A handheld lux meter rides on the flat lid of a small robot and needs a holder that keeps it in place while driving, yet lets a user take it out by hand. Datum: the middle of the meter's base; x to the right, y forward, mm.
- Meter: 78 × 170, 32 high, 0.32 kg. Its light sensor looks up from the front end and must stay uncovered. A USB plug, 10 wide and 7.5 high, enters its right side at y −10, 22 above the base.
- Lid: M3 threads at ±30/±76, open upward.
- The meter's base may lie at most 5 above the lid, as the sensor's height is limited.

It drives at 0.5 m/s, indoors. We make 20 robots a year, with one of these on each.

An open box is enough: at this speed the meter only has to be kept from sliding, and its weight holds it down. It is printed in PETG, floor down, without supports.

The floor is 3 mm, which sinks an M3 countersunk head by 0.2 and leaves over 1 mm beneath it. The pocket has 0.5 mm of play a side, so the meter drops in without rattling much.

The walls rise 31 mm above the floor and the meter 32, which leaves its top and sensor free but nothing to grip. So both ends have notches 40 wide, where fingers reach its end faces. A notch in the right wall, 30 wide, runs from y −23 to 7 and lets the plug in; its sill lies 9 above the meter's base, well under the plug. The left wall has one more notch of the same width.

The model, in build123d:

```python
"""Cradle. Its origin is the middle of its underside, on the lid, 3 mm below the middle of the meter's base."""

from build123d import *

SIDES = (1, -1)  # right, left
UP = (Align.CENTER, Align.CENTER, Align.MIN)


def grid(x, y, across, along):
    """The corners of a rectangle about x, y."""
    return [(x + i * across / 2, y + j * along / 2) for i in SIDES for j in SIDES]


EDGE = 0.5  # broken edges and lead-ins
CLEAR = {3: 3.4, 4: 4.5, 5: 5.5, 8: 9}
CRADLE = (85, 182, 34)
CRADLE_FLOOR = 3
METER_PLAY = 0.5
END_NOTCH, END_SILL = 40, 11
SIDE_NOTCHES, SIDE_NOTCH, SIDE_SILL = ((1, -8), (-1, -46)), 30, 12  # side, place along the cradle
CRADLE_SCREWS, SUNK_HEAD, SUNK_BY = grid(0, 0, 60, 152), 6.72, 0.2  # ISO 10642 M3
METER = (78, 170, 32)


def sunk_hole(deep):
    """The room of a countersunk M3 screw, its head a little under the face."""
    with BuildPart() as hole:
        with BuildSketch(Plane.XZ):
            head, shank = SUNK_HEAD / 2, CLEAR[3] / 2
            Polygon((0, 0), (head, 0), (head, -SUNK_BY), (shank, shank - head - SUNK_BY), (shank, -deep), (0, -deep), align=None)
        revolve(axis=Axis.Z)
    return hole.part


def at_height(z, points):
    return [(x, y, z) for x, y in points]


wide, long, high = CRADLE
with BuildPart() as cradle:
    with BuildSketch():
        RectangleRounded(wide, long, 1.5)
    extrude(amount=high)
    with Locations((0, 0, CRADLE_FLOOR)):
        Box(METER[0] + 2 * METER_PLAY, METER[1] + 2 * METER_PLAY, high, align=UP, mode=Mode.SUBTRACT)
    chamfer(cradle.edges().group_by(Axis.Z)[-1], EDGE)
    with Locations((0, 0, END_SILL)):
        Box(END_NOTCH, 2 * long, high, align=UP, mode=Mode.SUBTRACT)
    with Locations(*[(side * wide / 2, y, SIDE_SILL) for side, y in SIDE_NOTCHES]):
        Box(wide / 4, SIDE_NOTCH, high, align=UP, mode=Mode.SUBTRACT)
    with Locations(*at_height(CRADLE_FLOOR, CRADLE_SCREWS)):
        add(sunk_hole(CRADLE_FLOOR), mode=Mode.SUBTRACT)

result = cradle.part
```
